- Closes the wheel side of a greased worm gearbox, carries one output bearing and offers a mounting face to the machine.
- Datum: wheel centre, x outward along the 12 mm output shaft.
- Housing: rim 60 across at x 20.5 under a 0.3 gasket; bore 54, open down to x 17.5; M4 threads 6.5 deep at y ±25.3, z ±19.
- Bearing 32 x 10 from x 8.4 to 18.4, sliding fit, with a 0.5 shim behind it and 0.1 end play.
- Lip seal 19 x 5 from x 22.5 to 27.5. A V-ring, 16.2 across, runs on a face at x 29.5.
- Machine: face at x 28, pilot 25 reaching x 31.5, four M4 on a 36 circle at 45°.
- Loads: 1,110 N across the bearing, 420 N outward.
- Dust, splashes, up to 90 °C. 10,000 a year.

The bearing must line up with its partner in the housing, so position comes from a spigot and not from the screws. The spigot is 53.96 mm in the 54 mm bore. Spigot, joint face, bearing seat and seal seat are all turned in one chucking, which keeps them concentric.

The rest is a zinc die casting. A 2.7 mm flange with four ears takes countersunk M4 screws. A hub 36.8 mm across reaches in to x 9 and leaves 2.4 mm of wall round the bearing. The seat ends in a shoulder at x 19, where the shim rests and takes the outward 420 N.

The machine's M4 holes are threaded 6 mm deep, but just outside the hub the wall is only 2.7 mm. Four bosses on the inside, reaching to x 18.5, keep them blind, so no grease can creep out along a thread.

The model, in FreeCAD:

```python
"""Gear cover. The origin is the wheel centre; z here is the brief's x, outward along the shaft, and x and y here are the brief's y and z."""

import FreeCAD as App
import Part
from FreeCAD import Vector
from math import acos, atan2, cos, hypot, pi, radians, sin, tan

STOCK = 0.4  # on the faces of die castings that are machined
DRAFT = 1.5
CORE_DRAFT = 3
PITCH = {2.5: 0.45, 3: 0.5, 4: 0.7, 5: 0.8}
CLEARANCE = {2.5: 2.7, 3: 3.2, 4: 4.5, 5: 5.5}
SUNK_HEAD_D = 7.5  # DIN 965 M4
SLIP = 0.04
FLOATING_FIT = 0.02  # for an outer ring that slides: G7
LEAD_IN, THREAD_MOUTH = 0.5, 1.12  # a tapped hole is chamfered to this times its size
DRUM_R = 30
RIM_X, GASKET_T, COVER_X = 20.5, 0.3, 23.5
JOINT_X = RIM_X + GASKET_T
SPIGOT_R, SPIGOT_X = 27, 18
EAR_Y = 25.3
EAR_Z = 19
EAR_R = 4.4
EARS = [(i * EAR_Y, j * EAR_Z) for i, j in ((1, 1), (-1, 1), (-1, -1), (1, -1))]  # counterclockwise
BOSS_R, SIDE_X, PILOT_R, PILOT_X = 26, 28, 12.5, 31.5  # side mounting faces: pilot 25, 4 x M4 on a circle of 36
SIDE_HOLE_R, SIDE_THREAD = 18, 6
RECESS_R, RECESS_X, SHAFT_HOLE_R = 8.5, 29.5, 6.5
DATE_MARK_RADII, DATE_MARK_DEPTH = (2.5, 1.4), 0.2
HUB_R, HUB_FLOOR, HUB_MOAT_R, SIDE_BOSS_R, SIDE_BOSS_X = 18.4, 25.3, 23.2, 3.6, 18.5
OUT_BEARING, OUT_BEARING_X = (12, 32, 10), 9  # 6201
OUT_SEAT_R = (OUT_BEARING[1] + FLOATING_FIT) / 2  # the outer rings slide in, so wheel set and cover go on and off by hand
OUT_SEAL, OUT_SEAL_X = (12, 19, 5), 22.5
OUT_SHOULDER_X, OUT_SHOULDER_R, OUT_SEAL_FLOOR = OUT_BEARING_X + OUT_BEARING[2], 13.5, OUT_SEAL_X + OUT_SEAL[2]


def polar(radius, angle, z=0.0):
    """The point at an angle in radians."""
    return Vector(radius * cos(angle), radius * sin(angle), z)


def half_section(points):
    """Corners (radius, z) or (radius, z, fillet radius) of a round piece, as the face to revolve."""
    corners = [Vector(p[0], 0, p[1]) for p in points]
    starts, ends, arcs = [], [], []
    for i, p in enumerate(points):
        corner = corners[i]
        if len(p) < 3:
            starts.append(corner)
            ends.append(corner)
            arcs.append(None)
            continue
        back = (corners[i - 1] - corner).normalize()
        ahead = (corners[(i + 1) % len(corners)] - corner).normalize()
        half = back.getAngle(ahead) / 2
        start = corner + back * (p[2] / tan(half))
        end = corner + ahead * (p[2] / tan(half))
        middle = corner + (back + ahead).normalize() * (p[2] / sin(half) - p[2])
        starts.append(start)
        ends.append(end)
        arcs.append(Part.Arc(start, middle, end).toShape())
    edges = []
    for i, arc in enumerate(arcs):
        if arc:
            edges.append(arc)
        edges.append(Part.LineSegment(ends[i], starts[(i + 1) % len(starts)]).toShape())
    return Part.Face(Part.Wire(edges))


def revolved(points):
    return half_section(points).revolve(Vector(0, 0, 0), Vector(0, 0, 1), 360)


def sunk(points, x, y, z):
    """A round cut with corners (radius, depth), down from a point."""
    return revolved(points).rotated(Vector(0, 0, 0), Vector(1, 0, 0), 180).translated(Vector(x, y, z))


def drill_depth(d, thread):
    """To the point of the 140 degree tap drill."""
    return thread + 1.6 * PITCH[d] + (d - PITCH[d]) / 2 * tan(radians(20))


def tapped_hole(d, thread):
    core, mouth = (d - PITCH[d]) / 2, THREAD_MOUTH * d / 2
    return [(0, -1), (mouth, -1), (mouth, 0), (d / 2, mouth - d / 2), (d / 2, thread), (core, thread), (core, thread + 1.6 * PITCH[d]), (0, drill_depth(d, thread))]


def cored_hole(d, depth):
    """The tapered lead that the die leaves for a tap drill."""
    r = (d - PITCH[d]) / 2 - 0.1
    return [(0, -1), (r, -1), (r - (depth + 1) * tan(radians(2)), depth), (0, depth)]


def drum_outline(z, swell=0.0):
    """The flange's outline, which follows the housing's rim, with its four screw ears."""
    drum_r, ear_r, fillet_r = DRUM_R + swell, EAR_R + swell, 2.5 - swell
    ear_distance = hypot(EAR_Y, EAR_Z)
    fillet_distance = drum_r + fillet_r
    # angle at the drum's centre between an ear and the fillets beside it
    spread = acos((fillet_distance ** 2 + ear_distance ** 2 - (ear_r + fillet_r) ** 2) / (2 * fillet_distance * ear_distance))
    angles = [atan2(y, x) % (2 * pi) for x, y in EARS]
    edges = []
    for i, angle in enumerate(angles):
        ear = polar(ear_distance, angle, z)
        on_drum, on_ear, middles = [], [], []
        for a in (angle - spread, angle + spread):
            centre = polar(fillet_distance, a, z)
            to_drum = polar(-1, a)
            to_ear = (ear - centre).normalize()
            on_drum.append(centre + to_drum * fillet_r)
            on_ear.append(centre + to_ear * fillet_r)
            middles.append(centre + (to_drum + to_ear).normalize() * fillet_r)
        following = angles[(i + 1) % 4]
        if following < angle:
            following += 2 * pi
        edges += [
            Part.Arc(on_drum[0], middles[0], on_ear[0]).toShape(),
            Part.Arc(on_ear[0], ear + polar(ear_r, angle), on_ear[1]).toShape(),
            Part.Arc(on_ear[1], middles[1], on_drum[1]).toShape(),
            Part.Arc(on_drum[1], polar(drum_r, (angle + following) / 2, z), polar(drum_r, following - spread, z)).toShape(),
        ]
    return Part.Wire(edges)


SIDE_HOLES = [polar(SIDE_HOLE_R, radians(45 + 90 * k)) for k in range(4)]
HUB_CAST_INSIDE = [(HUB_MOAT_R, HUB_FLOOR, 0.8), (HUB_R + 0.5, HUB_FLOOR, 0.8), (HUB_R, OUT_BEARING_X, 0.5), (OUT_SEAT_R - 0.3, OUT_BEARING_X),
                   (OUT_SEAT_R - 0.6, OUT_SHOULDER_X - STOCK, 0.5), (OUT_SHOULDER_R, OUT_SHOULDER_X - STOCK), (OUT_SHOULDER_R - 0.2, OUT_SEAL_X, 0.8),
                   (OUT_SEAL[1] / 2 - 0.3, OUT_SEAL_X), (OUT_SEAL[1] / 2 - 0.5, OUT_SEAL_FLOOR - STOCK, 0.5), (SHAFT_HOLE_R + 0.1, OUT_SEAL_FLOOR - STOCK), (SHAFT_HOLE_R, RECESS_X)]
HUB_CAST_OUTSIDE = [(RECESS_R - 0.1, RECESS_X), (RECESS_R, PILOT_X), (PILOT_R + 0.3, PILOT_X), (PILOT_R + STOCK, SIDE_X + STOCK, 0.5), (BOSS_R - 0.2, SIDE_X + STOCK)]
HUB_BORES = [(0, OUT_BEARING_X - 1), (OUT_SEAT_R + LEAD_IN + 1, OUT_BEARING_X - 1), (OUT_SEAT_R, OUT_BEARING_X + LEAD_IN), (OUT_SEAT_R, OUT_SHOULDER_X),
             (OUT_SEAL[1] / 2 + LEAD_IN + 1, OUT_SHOULDER_X), (OUT_SEAL[1] / 2 + LEAD_IN + 1, OUT_SEAL_X - 1), (OUT_SEAL[1] / 2, OUT_SEAL_X + LEAD_IN),
             (OUT_SEAL[1] / 2, OUT_SEAL_FLOOR), (0, OUT_SEAL_FLOOR)]
SIDE_FACING = [(PILOT_R - 1.3, PILOT_X + 1), (PILOT_R, PILOT_X - 0.3), (PILOT_R, SIDE_X), (BOSS_R + 1, SIDE_X), (BOSS_R + 1, PILOT_X + 1)]


def cover_casting():
    flange_t = COVER_X - JOINT_X + STOCK
    cover = Part.makeLoft([drum_outline(JOINT_X - STOCK), drum_outline(COVER_X, -flange_t * tan(radians(DRAFT)))], True, True)
    cover = cover.makeFillet(0.4, [e for e in cover.Edges if e.CenterOfMass.z > COVER_X - 0.01])
    cover = cover.cut(Part.makeCylinder(BOSS_R - 1, 2 * PILOT_X, Vector(0, 0, -PILOT_X)))
    hub = revolved([*HUB_CAST_INSIDE, *HUB_CAST_OUTSIDE, (BOSS_R + 0.3, COVER_X - 1), (SPIGOT_R + 0.5, JOINT_X + 1), (SPIGOT_R + 0.3, SPIGOT_X), (HUB_MOAT_R + 1, SPIGOT_X, 0.5)])
    cover = cover.fuse(hub).removeSplitter()
    # where the boss rises from the flange
    foot = [e for e in cover.Edges if isinstance(e.Curve, Part.Circle) and BOSS_R < e.Curve.Radius < SPIGOT_R and abs(e.CenterOfMass.z - COVER_X) < 0.01]
    cover = cover.makeFillet(0.8, foot)
    boss_h = HUB_FLOOR + 1 - SIDE_BOSS_X
    boss_r = SIDE_BOSS_R + 0.3
    bosses = [Part.makeCone(boss_r - boss_h * tan(radians(CORE_DRAFT)), boss_r, boss_h, Vector(p.x, p.y, SIDE_BOSS_X)) for p in SIDE_HOLES]
    cover = cover.fuse(bosses).removeSplitter()
    for step, r in enumerate(DATE_MARK_RADII, 1):
        cover = cover.cut(Part.makeCylinder(r, 1, Vector(0, SIDE_HOLE_R, SIDE_X - step * DATE_MARK_DEPTH)))
    for p in SIDE_HOLES:
        cover = cover.cut(sunk(cored_hole(4, SIDE_THREAD), p.x, p.y, SIDE_X))
    return cover


COVER_SPIGOT = [(SPIGOT_R - SLIP / 2 - LEAD_IN - 1, SPIGOT_X - 1), (SPIGOT_R - SLIP / 2, SPIGOT_X + LEAD_IN), (SPIGOT_R - SLIP / 2, JOINT_X), (DRUM_R + 8, JOINT_X), (DRUM_R + 8, SPIGOT_X - 1)]

cover = cover_casting()
for cut in (HUB_BORES, SIDE_FACING, COVER_SPIGOT):
    cover = cover.cut(revolved(cut))
screw_r, head_r = CLEARANCE[4] / 2, SUNK_HEAD_D / 2
for x, y in EARS:
    cover = cover.cut(sunk([(0, -1), (head_r, -1), (head_r, 0), (screw_r, head_r - screw_r), (screw_r, 4), (0, 4)], x, y, COVER_X))
for p in SIDE_HOLES:
    cover = cover.cut(sunk(tapped_hole(4, SIDE_THREAD), p.x, p.y, SIDE_X))

result = cover.removeSplitter()
Part.show(result)
```
